Design the upright shaft that turns a soldering head. Heights are from the lower face of the lower bearing.
- Two bearings, 12 x 28 x 8, at 0 to 8 and 24 to 32. They are preloaded toward each other, so the shaft must keep their inner rings apart.
- Belt pulley, bore 8, from 38 to 57.5, with an M3 set screw at 42.
- Sensor vane, bore 8, from 68 to 82, held by a 3 mm cross pin at 71.
- The head's slit hub, bore 12, clamps from -81 to -57. A 4 mm cross pin at -69, square to the vane's pin, sets its height and angle.
- Torque: 1.15 N m.
- Worst case: the tip, 210 below the datum, is driven against an obstacle with 125 N.
- Flux fumes. 300 a year.

The jammed tip sizes this shaft. At the lower bearing it bends with 125 x 210 = 26 N m, which is 155 MPa in 12 mm. At the cross hole, without the hub's help, it would be 17.6 N m / 74 mm3 = 240 MPa. I choose stainless 420, which carries that and resists flux fumes, turned and then ground.

Each bearing is pressed against one side of a collar, 15 mm in diameter and 16 long. The seats are 12.01; beyond them the shaft is eased to 11.98, so that the lower bearing slides up to its seat.

Above the bearings it steps down to 8 mm. The step is the pulley's rest, and a flat 0.5 deep takes the set screw.

The two cross holes are drilled in a jig, because they fix the angle between vane and head. The lower one is reamed to 4.02 for a pin that goes in by hand.

The part in FreeCAD (millimetres):

```python
"""R shaft. Here z = 0 lies 5 below the lower bearing's lower face, so heights are 5 more than in the brief."""

import FreeCAD as App
import Part
from FreeCAD import Vector

RIGHT = Vector(1, 0, 0)
REAR = Vector(0, 1, 0)
SLIP_BORE = {3: 3.02, 4: 4.02, 5: 5.02, 6: 6.02}


def pair(half, middle=0):
    return (middle - half, middle + half)


Z_LOW = 460
R_BEARING_Z = (5, 29)
R_SHAFT_D = 12
R_NECK_D = 8
R_NECK_Z = 43
R_FLAT_Z = (44, 52)
R_FLAT_Y = -3.5
R_DISC_Z = (73, 87)
R_PIN_Z = 76
HEAD_Z = 327
HUB_Z = (57, 81)
HUB_MID = sum(HUB_Z) / 2


def block(xs, ys, zs):
    return Part.makeBox(xs[1] - xs[0], ys[1] - ys[0], zs[1] - zs[0], Vector(xs[0], ys[0], zs[0]))


def hole(point, way, d, depth):
    """Plain hole in the face that looks along way."""
    return Part.makeCylinder(d / 2, depth, Vector(*point), way * -1)


def turned(*profile):
    """Revolves corners (radius, z) about z."""
    points = [Vector(r, 0, z) for r, z in profile]
    face = Part.Face(Part.makePolygon(points + points[:1]))
    return face.revolve(Vector(0, 0, 0), Vector(0, 0, 1), 360)


def r_shaft_outline():
    """A bearing is pressed on an m5 seat against each side of the collar; the ends are eased so that they pass. The neck carries pulley and vane."""
    low, seat, eased = HEAD_Z + HUB_Z[0] - Z_LOW, R_SHAFT_D / 2 + 0.005, R_SHAFT_D / 2 - 0.01
    (first, second), neck, top = R_BEARING_Z, R_NECK_D / 2 - 0.01, R_DISC_Z[1]
    return [(0, low), (eased - 0.5, low), (eased, low + 0.5), (eased, first - 2), (seat, first - 1), (seat, first + 8), (7.5, first + 8),
            (7.5, second), (seat, second), (seat, second + 9), (eased, second + 10), (eased, R_NECK_Z - 0.5), (eased - 0.5, R_NECK_Z),
            (neck, R_NECK_Z), (neck, top - 0.5), (neck - 0.5, top), (0, top)]


shaft = turned(*r_shaft_outline())
shaft = shaft.cut(block(pair(R_NECK_D), (-R_NECK_D, R_FLAT_Y), R_FLAT_Z))  # for the pulley's set screw
shaft = shaft.cut(hole((0, R_NECK_D / 2, R_PIN_Z), REAR, 3, R_NECK_D))  # for the vane's ISO 8752 pin
shaft = shaft.cut(hole((R_SHAFT_D / 2, 0, HEAD_Z + HUB_MID - Z_LOW), RIGHT, SLIP_BORE[4], R_SHAFT_D))

result = shaft
Part.show(result)
```
